This panel closes the rear of a cleaning robot's waist. Fitters take it off often to reach the fan, with the handle's legs left in place. 4,000 a year.

Datum: centreline, top of the steel shelf (z = 0), rear face of the upper steel flange (y = 0, forward positive).
- Two M5 threads in the upper flange at x ±105, z 181.5.
- Two 8 mm holes in the shelf's upright flange at x ±25, z 12; its rear face is at y 15.
- Two round snap-in grilles, 114 mm across and 10 mm deep at the rim, centred at x ±106, y 3, z 81.5, each turned 20° outward. Their hooks need a lip of about 106 mm bore.
- A 16 mm power switch at x 0, y −16, z 78.5, sheltered from knocks.
- Legs stand at each side, their inner flanks at x ±170 above z 149 and ±174 below.
- Neighbouring shells end at z −2.5 and z 200. The upper one, the band, also forms the front walls of the two leg pockets: at x ±170 their rear faces slope from y 104 at z −2.5 to y 61 at z 200.
- Warm exhaust air, kicks and trolley knocks.

Frequent removal decides the fixing. Two pegs at the foot slide forward into the shelf's 8 mm holes and carry the panel, so only the two upper screws have to come out. The pegs are 7.6 mm, loose enough to find by feel. The screws sit at the bottom of 11 mm wells, where plugs can cover them.

It is a 3 mm PC-ABS moulding, tough enough for kicks. The side walls wrap forward beside the legs and close in slightly toward the rear, so the panel leaves both its mould and the robot straight backward.

The grilles are turned 20°, which would undercut that direction. Their bowls therefore flare by 21° a side and still release. A 2.5 mm lip with a 106 mm bore at the bottom of each bowl takes the snap hooks. The power switch sits in a shallow flared dish, 25 mm across at its floor, with a 16.2 mm hole.

The model, in FreeCAD:

```python
"""Waist back. The service panel: two screws free it, and it comes off backward between the handle's legs.
The origin is on the floor between the robot's drive wheels; the brief's datum lies at (0, -195, 272.5), with the same directions."""

import math
import FreeCAD as App
import Part
from FreeCAD import Vector

X, Y, Z = Vector(1, 0, 0), Vector(0, 1, 0), Vector(0, 0, 1)
SIDES = (-1, 1)  # left, right
WALL = 3
SEAM = 0.5
WAIST_Z = 270
BAND_Z = 472
STRIP_Z = 497
BACK_ROWS = [(WAIST_Z, 170, -211, 100, 28, 450), (STRIP_Z, 170, -231, 100, 28, 450)]
GRILLE_D, GRILLE_AT, GRILLE_YAW = 114, (106, -192, 354), 20
POWER_BUTTON_AT, PLUG_X, PLUG_Z = (0, -211, 351), 105, 454
KNUCKLE_AT = (192, -184, 556)
LEG_LEAN = 12
SHELF_Z = 272.5
SHELF_BACK = -180
BRIDGE_Y = (-195, 50)


def peg(point, way, d, length, draft):
    """A round boss or hole that starts at the point and narrows by the draft."""
    return Part.makeCone(d / 2, d / 2 - length * math.tan(math.radians(draft)), length, point, way)


def sag(radius, x):
    return radius - math.sqrt(radius ** 2 - x ** 2)


def storey(row, taper, inset, rise=0.0):
    """The outline of a row: its half width holds at y = -100, and its sides close in forward by the taper.
    The back is crowned, with round corners; the front is straight."""
    z, half, back, front, corner, crown = row
    z += rise
    lean = math.radians(taper)
    end = back + sag(crown, half)
    middle = end + math.sqrt(crown ** 2 - (half - (end + 100) * math.tan(lean)) ** 2)

    # direction from the crown's centre to the centre of the right corner
    reach = half * math.cos(lean) - (middle + 100) * math.sin(lean)
    turn = lean - math.acos((reach - corner) / (crown - corner))

    def polar(centre, radius, angle):
        return centre + Vector(radius * math.cos(angle), radius * math.sin(angle), 0)

    crown_centre = Vector(0, middle, z)
    corner_centre = polar(crown_centre, crown - corner, turn)
    right = [
        Vector(half - inset / math.cos(lean) - (front + 100) * math.tan(lean), front, z),
        polar(corner_centre, corner - inset, lean),
        polar(corner_centre, corner - inset, (lean + turn) / 2),
        polar(crown_centre, crown - inset, turn),
    ]
    left = [Vector(-p.x, p.y, p.z) for p in right]
    return Part.Wire([
        Part.LineSegment(right[0], right[1]).toShape(),
        Part.Arc(right[1], right[2], right[3]).toShape(),
        Part.Arc(right[3], Vector(0, middle - crown + inset, z), left[3]).toShape(),
        Part.Arc(left[3], left[2], left[1]).toShape(),
        Part.LineSegment(left[1], left[0]).toShape(),
        Part.LineSegment(left[0], right[0]).toShape(),
    ])


def hole(point, way, d, depth=6):
    return Part.makeCylinder(d / 2, depth + 0.5, point - way * depth, way)


def grille_way(side):
    """The normal of a grille's face; it points out of the robot."""
    return App.Rotation(Z, side * GRILLE_YAW).multVec(-Y)


def grille_seat(side, offset):
    """The centre of a grille's face, moved along its normal."""
    return Vector(side * GRILLE_AT[0], *GRILLE_AT[1:]) + grille_way(side) * offset


BACK_SCREWS = [Vector(s * PLUG_X, BRIDGE_Y[0] - WALL, PLUG_Z) for s in SIDES]
BACK_DOWELS = [Vector(s * 25, SHELF_BACK + 5, SHELF_Z + 12) for s in SIDES]


def behind_pockets(inset=0.0):
    """All that lies behind the front walls of the two leg pockets."""
    corners = [(-260, 55 + inset), (-150, 26 + inset), (150, 26 + inset), (260, 55 + inset), (260, -250), (-260, -250)]
    points = [Vector(x, y, -600) for x, y in corners]
    solid = Part.Face(Part.makePolygon(points + points[:1])).extrude(Z * 620)
    solid.Placement = App.Placement(Vector(0, *KNUCKLE_AT[1:]), App.Rotation(X, LEG_LEAN))
    return solid


def back_skin(inset=0.0):
    """The rounded back of the waist, between the legs."""
    rows = [storey(row, -1, inset, rise * (2 + inset / 3)) for row, rise in zip(BACK_ROWS, SIDES)]
    return Part.makeLoft(rows, True, True)


def panel_room(gap):
    """All that lies under the band and behind the pockets' walls."""
    def top(y):
        return BAND_Z + SEAM - gap - (y - BACK_ROWS[1][2]) * math.tan(math.radians(0.55))

    low = WAIST_Z + SEAM
    points = [Vector(-250, y, z) for y, z in [(-260, low), (0, low), (0, top(0)), (-260, top(-260))]]
    under_band = Part.Face(Part.makePolygon(points + points[:1])).extrude(X * 500)
    return under_band.common(behind_pockets(-gap))


button = Vector(*POWER_BUTTON_AT)
within = back_skin(WALL / 2)

# bowls of the grilles and the power button
added = [peg(grille_seat(s, -12.5), grille_way(s), GRILLE_D + 4, 40, -21) for s in SIDES]
added.append(peg(button + Y * 2.5, -Y, 28, 12, -30))
# bosses that widen from their seats until they meet the wall
added += [peg(seat + Y * WALL, -Y, 16, 80, -0.5) for seat in BACK_SCREWS]
added += [peg(seat, -Y, 7.6, 80, -0.5) for seat in BACK_DOWELS]  # they locate the foot in the shelf

removed = []
for s in SIDES:
    removed.append(peg(grille_seat(s, -10), grille_way(s), GRILLE_D + 0.6, 40, -21))
    removed.append(peg(grille_seat(s, -13), grille_way(s), GRILLE_D - 8.6, 4, -21))
removed.append(peg(button, -Y, 25, 12, -30))
removed.append(hole(button, -Y, 16.2, 4))
for seat in BACK_SCREWS:
    removed.append(peg(seat, -Y, 11, 30, -1))
    removed.append(hole(seat, -Y, 5.5))
for seat in BACK_DOWELS:
    removed.append(peg(seat, -Y, 4, 33, 0.5))

part = back_skin().cut(back_skin(WALL)).common(panel_room(SEAM))
for shape in added:
    part = part.fuse(shape.common(within))
part = part.removeSplitter()
for shape in removed:
    part = part.cut(shape)

result = part.removeSplitter()
Part.show(result)
```
